When our rack console is shut, a blue glow at its finger grip shows where to pull. I need the window for that light, 30,000 a year. It closes an opening of 88.2 x 8.2 mm, with 3.6 mm corners, in the 2 mm plastic floor of the grip recess. Measured from the floor's outer face, a small board with four lamps lies 5.5 mm further in. Inside, a rib runs 6.8 mm in front of the opening's centre line. Fingers that lift the lid press on the window, with up to 20 N, toward the lamps. They should feel no step, and the part goes in from the lamps' side.

Clear polycarbonate lets the light through and survives being pushed at every day, so the window is a small PC moulding.

Its front part, 88 x 8 mm, fills the opening with 0.1 mm all round and is as thick as the floor, so it ends flush with the recess. A flange 1.2 mm thick and 1.8 mm wide lies on the floor's inside. It sets the depth and gives the glue about 326 mm². The fingers push the flange off its seat, but 20 N over that area is only 0.06 MPa.

The flange reaches 5.8 mm from the centre line, 1 mm short of the rib, and leaves 2.3 mm to the board. Behind the window the middle is hollowed to a thickness of 1.8 mm. The mould parts under the flange and is gated at the flange's side, out of sight.

The part in CadQuery (millimetres):

```python
"""Locator lens, drawn where it sits in the shut console.

z = 0 is the console's underside, y = 0 its rear wall. The recess floor's outer
face is at z = 29.5, the opening's centre at x = 0, y = 325.5; the lamps lie toward +z.
"""

import cadquery as cq

HEIGHT = 42.3
THIN = 2
LID_R = 8.4
FACE_Z = HEIGHT - 2 * LID_R
GRIP_Y = 325.5
GRIP_Z = FACE_Z + 4
LENS = (88, 8)


def lens_outline(grow):
    return (
        cq.Sketch()
        .rect(LENS[0] + 2 * grow, LENS[1] + 2 * grow)
        .vertices()
        .fillet(LENS[1] / 2 + grow - 0.5)
    )


lens = (
    cq.Workplane("XY", origin=(0, GRIP_Y, GRIP_Z))
    .placeSketch(lens_outline(0))
    .extrude(THIN)
    .faces(">Z")
    .workplane()
    .placeSketch(lens_outline(1.8))
    .extrude(1.2)
    .faces(">Z")
    .workplane()
    .placeSketch(lens_outline(-1.6))
    .cutBlind(-(THIN + 1.2 - 1.8))
)

result = lens
```
